This part closes in the winding of a mower clutch and receives its plug. Heights are from the clutch's engine-side end, distances from its axis. The wound former, radius 55.8 mm, stands at heights 15.7 to 38.8 in a steel shell. The shell's floor starts at 11.1 and has a window 22.6 mm wide, from 37 to 59.1 mm out; its wall has a groove at heights 20 to 21.6, radius 59.3. A rotor rim turns outside radius 57.3, above height 24.5. Two 4.8 mm tabs, 9.5 mm apart at height 8.35, end 53.3 mm out, with soldered wire ends beside them. A 20 x 8 mm plug slides over them to 42.3 mm out. Its latch faces the engine, with a 3.4 mm window 3.5 mm off the middle, and must hold an 80 N tug. Water, grass, 60 °C air; 60,000 a year.

Sealing the wires and forming a socket are one job if the plastic is moulded in place. The shell with its wound former goes into the tool as an insert, and PA6-GF30 flows round winding, joints and tabs. It is stiff enough for a latch and stands the heat.

Round the winding the wall is 1 mm, out to radius 56.8, which leaves 0.5 mm to the rotor's rim. Lower down the plastic fills the shell's groove, which keys it, and the window.

Outside, the socket is 25.6 mm wide and ends 61 mm out. A slide forms its mouth, 20.5 x 8.5 mm and 18.7 deep, slightly tapered, with a 0.4 mm lead-in. The catch on the engine side is 2.8 mm wide and 7.5 long at its root: 80 N gives 80 / 21 = 3.8 MPa in shear. It lies off the middle like the latch's window. A 2.4 mm thick rib behind it guards the latch's tip.

The part in FreeCAD (millimetres):

```python
"""Coil cover. Moulded in the shell: it encloses the winding and its joints, fills the window, and forms the socket outside."""

import FreeCAD as App
import Part
from FreeCAD import Vector
from math import cos, radians, sqrt, tan

SLIP = 0.1
BACK_Z, FLANGE_Z, FLANGE_T = 11.1, 38.5, 3.4
SHELL_R, SHELL_CORNER = 63.5, 11
SHELL_T, FLOOR_Z, FLOOR_R = 4.76, 15.7, 56.8  # 3/16 in plate: a thinner floor would saturate
SHELL_BORE_R = 60.8
LEDGE_Z = 23
LOCK_R, LOCK_Z, LOCK_W = 59.3, 20, 1.6  # groove that keys the coil's cover
POLE_NECK = 53.5
POLE_D = 57
POLE_TOP = 38.8
BOBBIN_WALL, BOBBIN_DRAFT, BOBBIN_CORNER = 0.9, 0.25, 0.6
BOBBIN_FOOT, FOOT_DRAFT = 1.55, 0.5  # the lower flange is deep enough at the barrel for the sleeved start
COIL_R, COVER_WALL, COVER_TOP = 55.8, 1, 38.3
BOBBIN_R, COIL_Z, COIL_TOP = POLE_D / 2 + SLIP, FLOOR_Z + BOBBIN_FOOT, POLE_TOP - BOBBIN_WALL
BARREL_R, COVER_R = BOBBIN_R + BOBBIN_WALL + BOBBIN_DRAFT, COIL_R + COVER_WALL
WIRE_D = 0.88
SOCKET_X, SOCKET_L, SOCKET_W, SOCKET_H, ROOF_Z, ROOF_EDGE = 36, 25, 25.6, 10.5, 3.1, 1.6
GUARD_L, GUARD_EDGE = 2.4, 0.6
CATCH_Y, CATCH_L, CATCH_W, CATCH_LAND = -3.5, 8, 2.8, 2
MOUTH_DEPTH, MOUTH_PLAY, MOUTH_CHAMFER = 18.7, 0.5, 0.4
WINDOW_X, WINDOW_R, WINDOW_W = 37, 59.1, 22.6  # in the shell's floor; the socket is sunk in it
BLOCK_X, BLOCK_L, BLOCK_W, BLOCK_H = 45, 14, 17, 2.1  # the bobbin's terminal block
END_D, END_SLOT, END_BEND = 1.4, 1.6, 3.7  # the winding's ends in their sleeves
BLADE_W, BLADE_T, BLADE_PITCH, BLADE_L = 4.8, 0.76, 9.5, 13.5  # 4.8 x 0.8 tabs from the nearest strip
TAIL_X, TANG_Z, TANG_L, TANG_H = 39.8, 11.4, 2.6, 1.6  # the wire is wrapped twice on the terminal's tang
BLADE_Z, MOUTH_X = ROOF_Z + SOCKET_H / 2, SOCKET_X + SOCKET_L
END_X, END_Y = TAIL_X + (BLADE_T + WIRE_D) / 2, -BLADE_W / 2 - END_SLOT  # where the wire meets the tang
COIL_START, COIL_FINISH = (BARREL_R, END_Y + BLADE_PITCH / 2), (COIL_R, END_Y - BLADE_PITCH / 2)
PLUG_W = 20
PLUG_H = 8


def section(corners, radius, inner, outer=0):
    """The cut through a sheet with one bend, in the XZ plane. It lies inner and outer of the line through the corners."""
    a, b, c = [Vector(x, 0, z) for x, z in corners]
    u, v = (b - a).normalize(), (c - b).normalize()
    half = u.getAngle(v) / 2
    p, q = b - u * (radius * tan(half)), b + v * (radius * tan(half))
    inward = (v - u).normalize()
    centre = b + inward * (radius / cos(half))
    at_p, at_q = (centre - p).normalize(), (centre - q).normalize()

    def line(d):
        return a + at_p * d, p + at_p * d, centre - inward * (radius - d), q + at_q * d, c + at_q * d

    a0, p0, m0, q0, c0 = line(-outer)
    a1, p1, m1, q1, c1 = line(inner)
    curves = [Part.LineSegment(a0, p0), Part.Arc(p0, m0, q0), Part.LineSegment(q0, c0), Part.LineSegment(c0, c1),
              Part.LineSegment(c1, q1), Part.Arc(q1, m1, p1), Part.LineSegment(p1, a1), Part.LineSegment(a1, a0)]
    return Part.Face(Part.Wire([curve.toShape() for curve in curves]))


def outline(*corners):
    """A half section through the corners (r, z), in the XZ plane."""
    points = [Vector(r, 0, z) for r, z in corners]
    return Part.Face(Part.makePolygon(points + points[:1]))


def turn(face):
    return face.revolve(Vector(0, 0, 0), Vector(0, 0, 1), 360)


def rectangle(length, width, radius, z):
    """A centred rectangle with rounded corners, or sharp ones if the radius is 0."""
    x, y = length / 2 - radius, width / 2 - radius
    centres = [Vector(x, y, z), Vector(-x, y, z), Vector(-x, -y, z), Vector(x, -y, z)]
    if radius == 0:
        return Part.makePolygon(centres + centres[:1])
    arcs = [Part.makeCircle(radius, centre, Vector(0, 0, 1), 90 * i, 90 * i + 90) for i, centre in enumerate(centres)]
    edges = []
    for i, arc in enumerate(arcs):
        following = arcs[(i + 1) % 4]
        edges += [arc, Part.makeLine(arc.Vertexes[-1].Point, following.Vertexes[0].Point)]
    return Part.Wire(edges)


def tapered(length, width, radius, depth, taper):
    """A drafted block from the XY plane down."""
    inset = depth * tan(radians(taper))
    return Part.makeLoft([rectangle(length, width, radius, 0),
                          rectangle(length - 2 * inset, width - 2 * inset, max(radius - inset, 0), -depth)], True, True)


def shell_window(z, height):
    x, y = sqrt(WINDOW_R ** 2 - (WINDOW_W / 2) ** 2), WINDOW_W / 2
    a, b, c, d = Vector(WINDOW_X, -y, z), Vector(x, -y, z), Vector(x, y, z), Vector(WINDOW_X, y, z)
    curves = [Part.LineSegment(a, b), Part.Arc(b, Vector(WINDOW_R, 0, z), c), Part.LineSegment(c, d), Part.LineSegment(d, a)]
    window = Part.Face(Part.Wire([curve.toShape() for curve in curves])).extrude(Vector(0, 0, height))
    return window.makeFillet(2, [e for e in window.Edges if e.BoundBox.XLength < 0.01 and e.BoundBox.YLength < 0.01])


def make_field_shell():
    """The shell's floor and wall, as far as the cover meets them."""
    shell = turn(section([(POLE_NECK / 2, BACK_Z), (SHELL_R, BACK_Z), (SHELL_R, FLANGE_Z - FLANGE_T)], SHELL_CORNER, SHELL_T))
    # turned floor and groove
    floor = Part.makeCylinder(FLOOR_R, FLANGE_Z, Vector(0, 0, FLOOR_Z))
    floor = floor.makeFillet(0.4, [e for e in floor.Edges if e.CenterOfMass.z < FLOOR_Z + 0.01])
    groove = Part.makeCylinder(LOCK_R, LOCK_W, Vector(0, 0, LOCK_Z))
    return shell.cut(floor).cut(groove).cut(shell_window(0, FLANGE_Z + 1))


def make_terminal():
    low = BLADE_Z - BLADE_T / 2
    blade = section([(TAIL_X - BLADE_T / 2, FLOOR_Z), (TAIL_X - BLADE_T / 2, low), (TAIL_X + BLADE_L, low)], 2 * BLADE_T, BLADE_T)
    blade.translate(Vector(0, -BLADE_W / 2, 0))
    tang = Part.makeBox(BLADE_T, TANG_L, TANG_H, Vector(TAIL_X - BLADE_T / 2, -BLADE_W / 2 - TANG_L, TANG_Z - TANG_H / 2))
    return blade.extrude(Vector(0, BLADE_W, 0)).fuse(tang).removeSplitter()


def terminals():
    return [make_terminal().translated(Vector(0, side * BLADE_PITCH / 2, 0)) for side in (1, -1)]


def make_coil():
    return turn(outline((COIL_R, COIL_Z - FOOT_DRAFT), (COIL_R, COIL_TOP), (BARREL_R, COIL_TOP - BOBBIN_DRAFT), (BARREL_R, COIL_Z)))


def make_bobbin():
    """The bobbin's envelope with its terminal block and the slots for the winding's ends."""
    bobbin = Part.makeCylinder(COIL_R, POLE_TOP - FLOOR_Z, Vector(0, 0, FLOOR_Z))
    block = tapered(BLOCK_L, BLOCK_W, 1, BLOCK_H, 1).translated(Vector(BLOCK_X, 0, FLOOR_Z))
    bobbin = bobbin.fuse(block)
    for x, y in ((BARREL_R + BOBBIN_CORNER, COIL_START[1]), (WINDOW_X, COIL_FINISH[1])):
        slot = Part.makeBox(COIL_R, END_SLOT, BOBBIN_FOOT + BLOCK_H, Vector(x, y - END_SLOT / 2, FLOOR_Z - BLOCK_H))
        bobbin = bobbin.cut(slot)  # each end is laid in from the rim
    return bobbin


def coil_end_way(x):
    """An end of the winding runs in its slot under the layers, and bends down through the window to its tang."""
    slot = [(r, COIL_Z - END_D / 2 - FOOT_DRAFT * (r - BARREL_R) / (COIL_R - BARREL_R)) for r in (x, END_X)]
    return *slot, (END_X, TANG_Z - TANG_H / 2)


def coil_end_rooms():
    """What the two ends keep free of the cover's melt, square in section"""
    rooms = []
    width = END_SLOT + SLIP
    for x, y in (COIL_START, COIL_FINISH):
        way = section(coil_end_way(x), END_BEND, width / 2, width / 2)
        way.translate(Vector(0, y - width / 2, 0))
        length, height = BLADE_T + 2 * WIRE_D, TANG_H + 2 * WIRE_D
        wrap = Part.makeBox(length, width, height, Vector(TAIL_X - length / 2, y - width / 2, TANG_Z - height / 2))  # the soldered wrap
        rooms.append(way.extrude(Vector(0, width, 0)).fuse(wrap))
    return rooms


def socket_mouth():
    steps = []
    for lead_in, depth, taper in ((0, MOUTH_DEPTH, 0.55), (MOUTH_CHAMFER, MOUTH_CHAMFER + 0.1, 45)):
        step = tapered(PLUG_W + MOUTH_PLAY + 2 * lead_in, PLUG_H + MOUTH_PLAY + 2 * lead_in, 0.8 + lead_in, depth, taper)
        step.Placement = App.Placement(Vector(MOUTH_X, 0, BLADE_Z), App.Rotation(Vector(1, 1, 1), 120))
        steps.append(step)
    return steps[0].fuse(steps[1])


base = ROOF_Z + SOCKET_H
socket = tapered(SOCKET_L - GUARD_EDGE, SOCKET_W, 0, SOCKET_H, 1)
socket.translate(Vector(SOCKET_X + (GUARD_EDGE + SOCKET_L) / 2, 0, base))
socket = socket.makeFillet(ROOF_EDGE, [e for e in socket.Edges if e.CenterOfMass.z < ROOF_Z + 0.01 and e.BoundBox.YLength < 0.01])

# guard for the latch's tip
guard = tapered(GUARD_L, SOCKET_W, GUARD_EDGE + 0.3, SOCKET_H + ROOF_Z, 0.6)
guard.translate(Vector(SOCKET_X + GUARD_L / 2, 0, base))
guard = guard.makeFillet(GUARD_EDGE, [e for e in guard.Edges if e.CenterOfMass.z < 0.01])

# catch for the plug's latch
catch = outline((MOUTH_X - 0.5, ROOF_Z), (MOUTH_X - CATCH_L, ROOF_Z), (MOUTH_X - CATCH_L, 0), (MOUTH_X + CATCH_LAND - CATCH_L, 0))
catch.translate(Vector(0, CATCH_Y - CATCH_W / 2, 0))
catch = catch.extrude(Vector(0, CATCH_W, 0))
catch = catch.makeFillet(0.4, [e for e in catch.Edges if e.CenterOfMass.z < 0.01 and e.BoundBox.XLength < 0.01])

window = shell_window(BACK_Z, COIL_Z - BACK_Z)
ring = turn(outline((BARREL_R, FLOOR_Z), (SHELL_BORE_R - 1, FLOOR_Z), (SHELL_BORE_R - 1, LEDGE_Z), (COVER_R, LEDGE_Z),
                    (COVER_R - 0.15, COVER_TOP), (BARREL_R, COVER_TOP)))

cover = socket
for body in (guard, catch, window, ring):
    cover = cover.fuse(body).removeSplitter()
for hollow in (make_field_shell(), make_coil(), make_bobbin(), socket_mouth(), *terminals(), *coil_end_rooms()):
    cover = cover.cut(hollow)

result = cover.removeSplitter()
Part.show(result)
```
